- Carries a press pin across the front of an acrylic plate and passes 80 N from the pin into that plate.
- Datum: the pin's axis on the plate's face; y across, z up (mm).
- A frame guides it: opening from z -9.2 to 13.2, widened to -10.7 and 14.7 over the 1.7 next to the plate. The opening's ends, 37.5 either side of the plate's middle, stop the travel; the pin must reach 28.5 both ways.
- An M2 lead screw runs along y at z 9.8, 2.2 off the plate. Its barrel nut is 5 across and 3.2 long, and must not be strained by a screw out of line.
- To be mounted: the pin, with a shank 3.05 thick, and four posts at y ±6.2, z ±6.2, with shanks 2.05 thick. All shanks are 3.3 long.
- Sliding speed 16 mm/s, dry. 20 a year.

It slides dry on acrylic and must grip pressed-in shanks, so I mill it from acetal. The stops and the reach set its width: 2 × (37.5 - 28.5) = 18.

The body is 3.5 thick, enough for the shanks, and lies flat on the plate. Pressing on the pin squeezes it against the plate and leaves frame and screw unloaded. Two flanges, 1.5 wide and 1.5 thick, run in the frame's widened part and keep the slider from falling off. There is 0.2 of play on each side.

The holes are 3 for the pin and 2 for the posts, reamed for a press fit.

The nut stands in a 5.4 hole, 0.4 larger than itself, so it can turn and shift to suit the screw. The screw lies in a groove 2.5 wide, open toward the pack, and itself keeps the nut in place.

The model, in OpenSCAD:

```openscad
/*
Slider. Lies on the plate, which takes the press force; the frame only keeps it there.

Drawn flat, with the origin on the pin's axis in the plate's face: x runs across (the brief's y), y up (the brief's z) and -z toward the pack.
*/

$fn = 96;

PIN_SHANK = 3;
POST_SHANK = 2;
POST_PITCH = 12.4;  // side of the square on which the posts stand
SLIDER_W = 18;
SLIDER_T = 3.5;
SLIDER_SPAN = [-9, 13];
SLIDER_LIP = 1.5;  // its two flanges are as wide as thick
CROSS_DEPTH = 2.2;
CROSS_SCREW_Z = 9.8;
CROSS_SCREW_WAY = 2.5;
CROSS_NUT_HOLE = 5.4;
CORNERS = [for (level = [-1, 1], side = [-1, 1]) [side, level]];  // near lower, far lower, near upper, far upper
POSTS = CORNERS * POST_PITCH / 2;
eps = 0.01;

// A box between two values on each axis.
module block(xs, ys, zs) {
    translate([xs[0], ys[0], zs[0]])
        cube([xs[1] - xs[0], ys[1] - ys[0], zs[1] - zs[0]]);
}

// A hole through the whole thickness.
module hole(d) {
    translate([0, 0, -SLIDER_T - eps])
        cylinder(d = d, h = SLIDER_T + 2 * eps);
}

sides = [-SLIDER_W / 2, SLIDER_W / 2];
low = SLIDER_SPAN[0];
high = SLIDER_SPAN[1];

difference() {
    union() {
        block(sides, SLIDER_SPAN, [-SLIDER_T, 0]);
        block(sides, [low - SLIDER_LIP, high + SLIDER_LIP], [-SLIDER_LIP, 0]);
    }
    hole(PIN_SHANK);
    for (post = POSTS)
        translate(post) hole(POST_SHANK);
    translate([0, CROSS_SCREW_Z]) {
        block([sides[0] - eps, sides[1] + eps],
              [-CROSS_SCREW_WAY / 2, CROSS_SCREW_WAY / 2],
              [-SLIDER_T - eps, CROSS_SCREW_WAY / 2 - CROSS_DEPTH]);
        hole(CROSS_NUT_HOLE);
    }
}
```
